We need a slim strut for a tensegrity sculpture that stands indoors. It leans at 41.5°, foot on the tiles, and touches nothing else but cords.

Taking the lower cord point as zero, the other cord points are 48 mm and 996 mm further up. Cords are 1.5 mm thick, go through the strut and are then wound round it. Two more turns of cord are hitched just below the lowest knot, and must stay clear of the floor. The net squeezes the strut with an estimated 7.5 N; I'd like a factor of at least 2.5 against buckling. It should look as thin as that allows and weigh under 50 g. Three a year.

Buckling decides the diameter. Beech dowel of 8 mm has a second moment of 201 mm⁴, so over 996 mm it holds π² × 12,000 × 201 / 996² = 24 N, a factor of 3.2 on the estimated load. The next common size down, 6 mm, would hold under 8 N. At 8 mm the rod weighs about 38 g.

It is sawn from stock dowel to 1,040 mm and cross-drilled in a V-block. That leaves 22 mm of wood from the middle of each end knot to the rod's end. At the foot there is room for the hitched turns, and about 17 mm of bare rod still stands below them.

The holes are 2 mm, just enough to thread the cord, and leave 3 mm of wood on each side.

The model, in CadQuery:

```python
"""Right rod."""

import cadquery as cq

RIGHT_D, RIGHT_L = 8, 1040
NODES = {  # cord points, from the foot's end along the strut; this rod has C0 (the brief's zero), C2 and C1
    "C0": 22, "C1": RIGHT_L - 22, "C2": 70,
}
ROD_HOLE = 2
diameter = RIGHT_D
length = RIGHT_L

rod = cq.Workplane("YZ").circle(diameter / 2).extrude(length)
holes = (
    cq.Workplane("XY")
    .pushPoints([(s, 0) for s in NODES.values()])
    .circle(ROD_HOLE / 2)
    .extrude(diameter, both=True)
)

result = rod.cut(holes)
```
